Each of two core openings in the flat inner face of a robot's hollow upper arm, 36 mm wide and 64 mm long, has to be covered against dust, and beside each the cable harness has to be held 80 mm off that face. The arm offers four M5 threads round the opening, on 52 x 72 mm, in a wall 7 mm thick. Measured from the opening's centre along the arm, the foot of the cable clamp, 41 x 16 mm with M4 screws 32 mm apart, stands square to the face at 58 mm; the harness may pull with 50 N, and 800 are needed a year.

Cover and cable holder sit at the same spot, so one bent sheet does both and saves a plate and its screws.

The foot is 104 x 68 mm. It overlaps the opening by 16 mm at the sides and 14 mm or more at the ends, enough land for sealant and for four 5.5 mm holes. The leg rises at the heel, 58 mm from the opening's centre, and is 90 mm high with the clamp's threads at 80.

Mild steel of 4 mm takes M4 threads directly and bends cleanly. With 50 N on the clamp, the leg at the bend sees 50 × 72 / 181 = 20 MPa. The four screws are spread over 52 x 72 mm, so the thin cast wall is loaded gently.

It is laser cut, bent once, tapped and painted. The free corners have a 4 mm radius, because cables swing past them.

The model, in CadQuery:

```python
"""Arm bracket. The origin is the middle of the heel, on the arm's face; x runs along the foot, with the opening's centre at x = 58, and z stands off the face."""

import cadquery as cq

CLEAR = {3: 3.4, 4: 4.5, 5: 5.5, 6: 6.6, 8: 9, 10: 11, 16: 17.5}
CORNER = 4


def four(u, v, u0=0, v0=0): return [(u0 - u, v0 - v), (u0 + u, v0 - v), (u0 + u, v0 + v), (u0 - u, v0 + v)]


LOOP_PITCH = 16
BRACKET_T = 4
ARM_BRACKET_BOLTS = four(26, 36)

t, width, foot, leg = BRACKET_T, 68, 104, 90
foot_holes = [(CLEAR[5], 58 + v, u) for u, v in ARM_BRACKET_BOLTS]
leg_holes = [(4, 80, v) for v in (-LOOP_PITCH, LOOP_PITCH)]

part = (
    cq.Workplane("XZ")
    .polyline([(0, 0), (foot, 0), (foot, t), (t, t), (t, leg), (0, leg)])
    .close()
    .extrude(width / 2, both=True)
)
part = part.edges(cq.selectors.NearestToPointSelector((t, 0, t))).fillet(t)
part = part.edges(cq.selectors.NearestToPointSelector((0, 0, 0))).fillet(2 * t)
part = part.edges("(|Z and >X) or (|X and >Z)").fillet(CORNER)

for d, along, across in foot_holes:
    part = part.cut(cq.Workplane("XY").center(along, across).circle(d / 2).extrude(t))
for d, along, across in leg_holes:
    part = part.cut(cq.Workplane("YZ").center(across, along).circle(d / 2).extrude(t))

result = part
```
